We drive a scoring blade at 8,000 rpm, within 3 %, from a 0.75 kW motor that turns at 3,450 rpm. Please design the pulley on the motor.

The belt is flat, 15 mm wide and 1.5 mm thick. The driven pulley is 40 mm in diameter and has flanges that guide the belt. Measured from the motor's face, the belt's middle runs at 23.5 mm. The shaft is 19 mm in diameter and 40 mm long, with a 6 mm key from 7 to 37 mm. The mounting plate and its screw heads fill the first 11 mm.

The pulley starts and stops many times a day, in fine dust, and has to come off for a change of motor, with access from the shaft's end. One per saw, 300 a year.

The speed follows the middle of the belt, so half its thickness counts at each radius. With 94 mm the scorer turns at 3,450 x 95.5 / 41.5 = 7,940 rpm, 0.8 % low.

Torque is only 2.1 Nm, or 44 N at the rim, so aluminium is strong enough, and its low inertia helps at every start. Rim and bore are turned in one chucking to run true.

The rim is 19 mm wide, 2 mm more than the belt on each side, and plain, as the small pulley does the guiding. It begins 14 mm from the motor's face, 3 mm clear of the screw heads.

A hub of 40 mm diameter and 14 mm length points away from the motor. It carries the M6 set screw where a key can reach it, outside the belt, opposite the keyway and still over the end of the shaft. The keyway runs right through, so it can be broached.

The model, in OpenSCAD:

```openscad
// Scoring motor pulley. z = 0 is the middle plane of the scoring blade;
// the motor's face is at z = 171, and its shaft points toward -z.

$fn = 192;

KEYWAY = [6, 3.5, 2.8];  // DIN 6885: width, depth in the shaft and in the hub
KEY_PLAY = 0.06;
SCORER_PULLEY = 94;
bore = 19;
eps = 0.1;


// A shaft along z from start, in steps of [diameter, end], with a lead-in at both ends.
module stepped(start, steps, bore = 0, lead = 0.5) {
    n = len(steps);
    first = steps[0][0] / 2;
    last = steps[n - 1][0] / 2;
    z = steps[n - 1][1];
    shoulders = [
        for (i = [0 : 1 : n - 2], j = [i, i + 1])
            [steps[j][0] / 2, steps[i][1]]
    ];
    rotate_extrude()
        polygon(concat(
            [[bore / 2, start], [first - lead, start], [first, start + lead]],
            shoulders,
            [[last, z - lead], [last - lead, z], [bore / 2, z]]
        ));
}


module keyway(bore, z0, z1) {
    width = KEYWAY[0] + KEY_PLAY;
    depth = KEYWAY[2];
    translate([0, -width / 2, z0])
        cube([bore / 2 + depth, width, z1 - z0]);
}


module scoring_motor_pulley() {
    difference() {
        stepped(124, [[40, 138], [SCORER_PULLEY, 157]], bore = bore);
        keyway(bore, 120, 160);
        translate([0, 0, 134])
            rotate([0, -90, 0])
                cylinder(d = 6, h = 20 + eps);
    }
}


scoring_motor_pulley();
```
